The flipper arm of a small robot is pushed up by a link. This part takes that push and spreads it into the arm's two plastic rails.

Datum: the link's M3 pivot, which runs crosswise on the arm's centreline.
- The link's side face runs against this part 1 mm to one side of the centreline.
- A plastic cover lies 9 mm above the pivot. The rails' mounting faces are 2 mm below the cover.
- Rail screws, M3: 8 mm behind the pivot, 20 mm to each side. They are reached through openings 6.2 x 2.25 mm in the rails' inner walls, 15 mm to each side.
- Cover screws, M3: 8 mm behind at 10 mm to each side, and one on the centreline 7 mm ahead.

The push peaks at 47 N, about 17° off square to the cover. The cover should not have to carry it. Indoor use, 1,000 a year.

The push must reach two rails 40 mm apart, so the part is a tee. Its bar runs into both rails, and its stem carries a downward ear for the pivot. All of it is 2 mm thick, which fills the gap under the cover.

The bar's ends are 6 mm wide to enter the openings. Between the rails it widens to 9 mm over a 28 mm length, stopping 1 mm short of each rail. At mid-span, 47 × 40 / 4 = 470 N mm on 9 × 2² / 6 = 6 mm³ gives 78 MPa, which DC01 steel carries.

The ear has a round 3.2 mm eye, because the bolt is a bearing. It is bent at 1 mm inner radius, with a relief on each side so that the bend does not tear the stem. The stem is 8 mm wide beside the ear.

The outline is laser cut, the ear formed, and the part case hardened and zinc plated.

CAD program (FreeCAD, mm):

```python
"""Link anchor. A tee: its bar lies in both arm rails, and an ear is bent up from its stem.
Drawn upside down: the face under the cover is z = 0, and the link's pivot crosses x = 0 at z = 9."""

import math
import FreeCAD as App
import Part
from FreeCAD import Vector

SLOT_PITCH = 10
HOLE = 3.2  # M3 clearance
STRIP_W, STRIP_T = 6, 2  # width of the bar's ends and of the ear, and the sheet's thickness
CORNER_R = 1
TWIST_R = 1  # inside the ear's bend; the part is case-hardened steel, as aluminium would crack at this radius
EAR_EYE = 9
RELIEF_W = 1
RELIEF_R = 0.4
ARM_X = 20
DECK_BOLTS = (15, 85)  # from the rails' rear end
ANCHOR_BOLT, ANCHOR_EYE = 30, 23
ANCHOR_W, ANCHOR_BAR, ANCHOR_RELIEF = 8, (28, 9), 2
X = Vector(1, 0, 0)
Y = Vector(0, 1, 0)
Z = Vector(0, 0, 1)


def rounded_face(corners):
    """A flat face in XY from its corners (x, y, radius); radius 0 leaves a corner sharp."""
    points = [Vector(x, y, 0) for x, y, _ in corners]
    bends = []
    for i, (_, _, radius) in enumerate(corners):
        p = points[i]
        before = (points[i - 1] - p).normalize()
        after = (points[(i + 1) % len(points)] - p).normalize()
        angle = before.getAngle(after) / 2
        setback = radius / math.tan(angle)
        middle = p + (before + after).normalize() * (radius / math.sin(angle) - radius)
        bends.append((p + before * setback, middle, p + after * setback))
    edges = []
    for i, (start, middle, end) in enumerate(bends):
        if corners[i][2] > 0:
            edges.append(Part.Arc(start, middle, end).toShape())
        edges.append(Part.LineSegment(end, bends[(i + 1) % len(bends)][0]).toShape())
    return Part.Face(Part.Wire(edges))


def bent_section(foot, leg, angle, radius, thickness=STRIP_T):
    """A foot along -x and a leg turned up by angle; lengths count from the outer corner at the origin."""
    way = Vector(math.cos(math.radians(angle)), math.sin(math.radians(angle)), 0)
    inner = Vector(-thickness * math.tan(math.radians(angle / 2)), thickness, 0)
    tip = way * leg
    inner_tip = tip + Vector(-way.y, way.x, 0) * thickness
    return rounded_face([(-foot, 0, 0), (0, 0, radius + thickness), (tip.x, tip.y, 0), (inner_tip.x, inner_tip.y, 0),
                         (inner.x, inner.y, radius), (-foot, thickness, 0)])


def anchor_plan():
    """Corners (x, y, radius) of the link anchor's flat part, from one side of its ear round to the other, and its holes.
    x runs forward from the ear's middle along the stem; the bar lies along y."""
    half, r, root = STRIP_W / 2, CORNER_R, -ANCHOR_RELIEF / 2
    bar, bolt, end = DECK_BOLTS[0] - ANCHOR_EYE, ANCHOR_BOLT - ANCHOR_EYE, ARM_X + half
    wide, back, relief = ANCHOR_BAR[0] / 2, bar + half - ANCHOR_BAR[1], RELIEF_W + half
    corners = [(-half, root, r / 2), (bar + half, root, r / 2), (bar + half, end, r), (bar - half, end, r), (bar - half, wide, r), (back, wide, r),
               (back, -wide, r), (bar - half, -wide, r), (bar - half, -end, r), (bar + half, -end, r), (bar + half, root - ANCHOR_W, r),
               (bolt + half, root - ANCHOR_W, r), (bolt + half, half, r), (relief, half, r), (relief, root, RELIEF_R), (half, root, RELIEF_R)]
    return corners, [(bolt, 0), *[(bar, s * y) for s in (-1, 1) for y in (ARM_X - SLOT_PITCH, ARM_X)]]


half, (corners, holes) = STRIP_W / 2, anchor_plan()
section = bent_section(STRIP_W, EAR_EYE + half, 90, TWIST_R)
section.Placement = App.Placement(Vector(-half, half, 0), App.Rotation(Vector(1, 1, 1), 120))  # x to y, y to z

plate = rounded_face([(-half, 0, 0), *corners, (half, 0, 0)]).extrude(Z * STRIP_T)
for x, y in holes:
    plate = plate.cut(Part.makeCylinder(HOLE / 2, STRIP_T, Vector(x, y, 0)))

part = plate.fuse(section.extrude(X * STRIP_W)).removeSplitter()
top = EAR_EYE + half
ear_corners = [e for e in part.Edges
               if abs(e.CenterOfMass.z - top) < 1e-4 and abs(abs(e.CenterOfMass.x) - half) < 1e-4]
part = part.makeFillet(CORNER_R, ear_corners)
part = part.cut(Part.makeCylinder(HOLE / 2, STRIP_T, Vector(0, half, EAR_EYE), Y * -1))

result = part
Part.show(result)
```
